Design the end cap that joins the rotor of a small gimbal motor to its shaft. The datum is the end of the rotor's steel tube, 28 mm outside and 26.4 mm inside. Fourteen magnets, 4 mm wide, are bonded evenly round the inside of the tube, their near ends 5.9 mm in from the datum.

The stator's coils reach to 4.4 mm inside the datum and 9.8 mm from the axis. A clip 6 mm across lies on the shaft just inside the datum. The 3 mm shaft ends 5.4 mm outside, with a flat 3.4 mm long centred at 3.0 mm. Stall torque is 56 mN·m. Motors land in dust, so the end should be closed, and every gram turns with the camera or loads the arm. There are two such motors in a gimbal, so we need 2,400 caps a year.

Tube, shaft and magnets all have to share one axis, so I turn the cap from 6061-T6 bar. It is 5.4 mm thick and flush with the shaft's end. A thin spigot, 26.36 mm outside and 24.7 mm inside, centres the tube with room for glue and passes outside the coils.

The spigot is 6.5 mm long, so it reaches the magnets. Its end is milled into a comb of 14 seats, 4.1 mm wide and 0.6 mm deep, which spaces the magnets and sets their height without a separate jig.

The shaft bore is 3.02 mm. One M2.5 set screw drives through the flat: 56 N·mm is little for it. Its thread runs only to 6 mm radius, and a 3.2 mm hole beyond lets the screw and key in. A pocket 4.4 mm deep lightens the inside. It leaves a 1 mm closed face, a hub, and one 5 mm spoke for the screw.

The model, in build123d:

```python
"""Motor cap. z = 0 is the shoulder that the can meets. The spigot ends in the comb that spaces the magnets."""

import math
from build123d import *

EDGE = 0.3  # edge breaks and lead-ins
GLUE = 0.04  # play of the bonded seat in the tube, taken off the spigot
SLIDE = 0.02  # play of the reamed bore over the shaft
SET_SCREW = 2.5
MOTOR_D = 28
MOTOR_H = 26.4
CAP_H = 5.4
TUBE_D = 9.5
CAN_BORE = 26.4
CAP_BORE = 24.7
CAP_POCKET_R, CAP_POCKET_DEPTH, CAP_SPOKE_W = (3.6, 12.2), 4.4, 5
CAP_ACCESS_D, CAP_SCREW_Z = 3.2, 3
CAP_THREAD_R = 6
STATOR = dict(d=22, bore=TUBE_D, yoke=12, tooth=1.7, stack=8, coil=2)
STACK_Z, MAGNET_W, MAGNET_H = 6.6, 4, 9
POLES = 14
COMB_H = 0.6
COMB_PLAY = 0.1
SHAFT_D = 3
CAP_Z = MOTOR_H - CAP_H
MAGNET_Z = STACK_Z + (STATOR["stack"] - MAGNET_H) / 2
CAP_SPIGOT = CAP_Z - MAGNET_Z - MAGNET_H + COMB_H
RIB_BLEND = 2.1
ON_Z = (Align.CENTER, Align.CENTER, Align.MIN)


def rims(part, d, *heights):
    """The circular edges of diameter d about the z axis, at the given heights."""
    circles = part.edges().filter_by(GeomType.CIRCLE)
    return [e for e in circles if abs(2 * e.radius - d) < 1e-3 and math.hypot(e.arc_center.X, e.arc_center.Y) < 1e-3 and any(abs(e.arc_center.Z - z) < 1e-3 for z in heights)]


def sharp(sketch, vertex):
    """Whether two edges of the sketch meet at an angle in this vertex."""
    point = Vector(vertex)
    ways = [e.tangent_at(end) for e in sketch.edges() for end in (0, 1) if (e.position_at(end) - point).length < 1e-4]
    return len(ways) == 2 and abs(ways[0].dot(ways[1])) < 0.999


def cap_pocket():
    """Lightens the cap, and leaves a spoke for the set screw."""
    with BuildSketch(mode=Mode.PRIVATE) as pocket:
        Circle(CAP_POCKET_R[1])
        Circle(CAP_POCKET_R[0], mode=Mode.SUBTRACT)
        Rectangle(MOTOR_D, CAP_SPOKE_W, align=(Align.MIN, Align.CENTER), mode=Mode.SUBTRACT)
        fillet([v for v in pocket.vertices() if sharp(pocket.sketch, v)], RIB_BLEND)
    return pocket.sketch


with BuildPart() as cap:
    Cylinder(MOTOR_D / 2, CAP_H, align=ON_Z)
    with BuildSketch():
        Circle((CAN_BORE - GLUE) / 2)
        Circle(CAP_BORE / 2, mode=Mode.SUBTRACT)
    extrude(amount=-CAP_SPIGOT)
    Hole((SHAFT_D + SLIDE) / 2)
    chamfer(rims(cap, MOTOR_D, CAP_H) + rims(cap, CAN_BORE - GLUE, -CAP_SPIGOT) + rims(cap, SHAFT_D + SLIDE, 0, CAP_H), EDGE)
    with BuildSketch(Plane.XY.offset(-CAP_SPIGOT)):
        with PolarLocations(CAN_BORE / 2, POLES):
            Rectangle(MAGNET_W, MAGNET_W + COMB_PLAY)
    extrude(amount=COMB_H, mode=Mode.SUBTRACT)
    extrude(cap_pocket(), amount=CAP_POCKET_DEPTH, dir=(0, 0, 1), mode=Mode.SUBTRACT)
    with Locations(Plane((0, 0, CAP_SCREW_Z), z_dir=(1, 0, 0))):
        Cylinder(SET_SCREW / 2, MOTOR_D, align=ON_Z, mode=Mode.SUBTRACT)
    with Locations(Plane((MOTOR_D / 2, 0, CAP_SCREW_Z), z_dir=(1, 0, 0))):
        CounterSinkHole(CAP_ACCESS_D / 2, CAP_ACCESS_D / 2 + EDGE, MOTOR_D / 2 - CAP_THREAD_R, 90)

result = cap.part
```
